- Lies on a moving table and carries a loose tray of circuit boards, 156 x 276 mm, that is lifted out by hand.
- Datum: centre of the base; x across, y along.
- Table below: 198 x 150 mm, M5 threads at x ± 40, y ± 60, and 6 mm dowels at x ± 50, y 0, standing 8 mm high.
- Four corner blocks on top guide the tray. Their outer corners lie at x ± 89, y ± 149; each has M3 screws at 25 and 4.8 mm from its two outer edges, and the reverse.
- A 4 mm pin, 5 mm proud, keys the tray: at x 0, and y 105 on one station, y 120 on the other. One base must serve both.
- Load 100 N; must not scratch or short a board.
- 240 a year, two to a machine.

Live or half-tested boards may touch it, so I mill it from phenolic laminate, which insulates and is kind to the trays. The outline of 178 x 298 mm follows the corner blocks.

It overhangs the table by 74 mm at each end. With half the load on an end edge, 50 N x 74 mm on a section of 178 x 10 mm gives 1.2 MPa, so 10 mm is strong enough. That thickness also sinks the M5 heads by 5.4 mm, below the tray.

Hands need to get under the tray. Cut-outs in the long sides go 20 mm deep and leave 9 mm of tray edge free; those in the short sides leave 5 mm. Their corners are rounded to 8 mm.

Both key holes are reamed in every base, so there is one part to stock and only the pin's place differs. The dowel holes are a slip fit, 6.03 mm, for lifting the base off.

CAD program (FreeCAD, mm):

```python
"""Fixture base."""

import FreeCAD as App
import Part
from FreeCAD import Vector

SIDES = (-1, 1)  # opposite edges of the base
UP = Vector(0, 0, 1)
CLEAR = {3: 3.4, 4: 4.5, 5: 5.5, 6: 6.6}
COUNTERBORE = {3: 6.5, 4: 8, 5: 9.5}
DOWEL_PRESS, DOWEL_SLIP = -0.02, 0.03  # reamed under and over
TABLE_SINK = 5.4
FIXTURE_SCREWS = (80, 120)
FIXTURE_DOWELS = 100
FIXTURE = (178, 298, 10)
CORNER_SCREW = (25, 4.8)
KEY_Y = (105, 120)
KEY_PIN = (4, 14, 5)


def grid(dx, dy, x=0, y=0):
    return [(x + i * dx / 2, y + j * dy / 2) for i in (-1, 1) for j in (-1, 1)]


def both(half):
    return -half, half


def prism(outline, height):
    points = [Vector(x, y, 0) for x, y in outline]
    return Part.Face(Part.makePolygon(points + points[:1])).extrude(UP * height)


def drilled(points, d, depth):
    return [Part.makeCylinder(d / 2, depth, Vector(x, y, z - depth)) for x, y, z in points]


def counterbored(points, size, sink, depth):
    return drilled(points, COUNTERBORE[size], sink) + drilled(points, CLEAR[size], depth)


def reamed(points, d, depth):
    tools = []
    for x, y, z in points:
        tools.append(Part.makeCylinder(d / 2, depth - 0.3, Vector(x, y, z - depth)))
        tools.append(Part.makeCone(d / 2, d / 2 + 0.3, 0.3, Vector(x, y, z - 0.3)))
    return tools


width, length, t = FIXTURE
base = Part.makeBox(width, length, t, Vector(-width / 2, -length / 2, 0))

# grips for lifting the tray
end_grip = prism([(-33, -1), (33, -1), (22, 16), (-22, 16)], t).translated(Vector(0, -length / 2, 0))
side_grip = prism([(-44, -1), (44, -1), (34, 20), (-34, 20)], t).translated(Vector(0, -width / 2, 0))
grips = [end_grip.rotated(Vector(0, 0, 0), UP, 90 + s * 90) for s in SIDES]
grips += [side_grip.rotated(Vector(0, 0, 0), UP, s * 90) for s in SIDES]
base = base.cut(grips).removeSplitter()

# upright edges: the outer corners, then the grips
base = base.makeFillet(5, [e for e in base.Edges if e.BoundBox.ZLength > t / 2
                           and abs(e.CenterOfMass.x) > 80 and abs(e.CenterOfMass.y) > 140])
base = base.makeFillet(8, [e for e in base.Edges if e.BoundBox.ZLength > t / 2
                           and (abs(e.CenterOfMass.x) < 40 or abs(e.CenterOfMass.y) < 50)])

along, inset = CORNER_SCREW
corner_holes = grid(width - 2 * along, length - 2 * inset) + grid(width - 2 * inset, length - 2 * along)

holes = counterbored([(x, y, t) for x, y in grid(*FIXTURE_SCREWS)], 5, TABLE_SINK, t)
holes += reamed([(x, 0, t) for x in both(FIXTURE_DOWELS / 2)], 6 + DOWEL_SLIP, t)
holes += reamed([(0, y, t) for y in KEY_Y], KEY_PIN[0] + DOWEL_PRESS, t)
holes += drilled([(x, y, t) for x, y in corner_holes], 3, t)

result = base.cut(holes).removeSplitter()
Part.show(result)
```
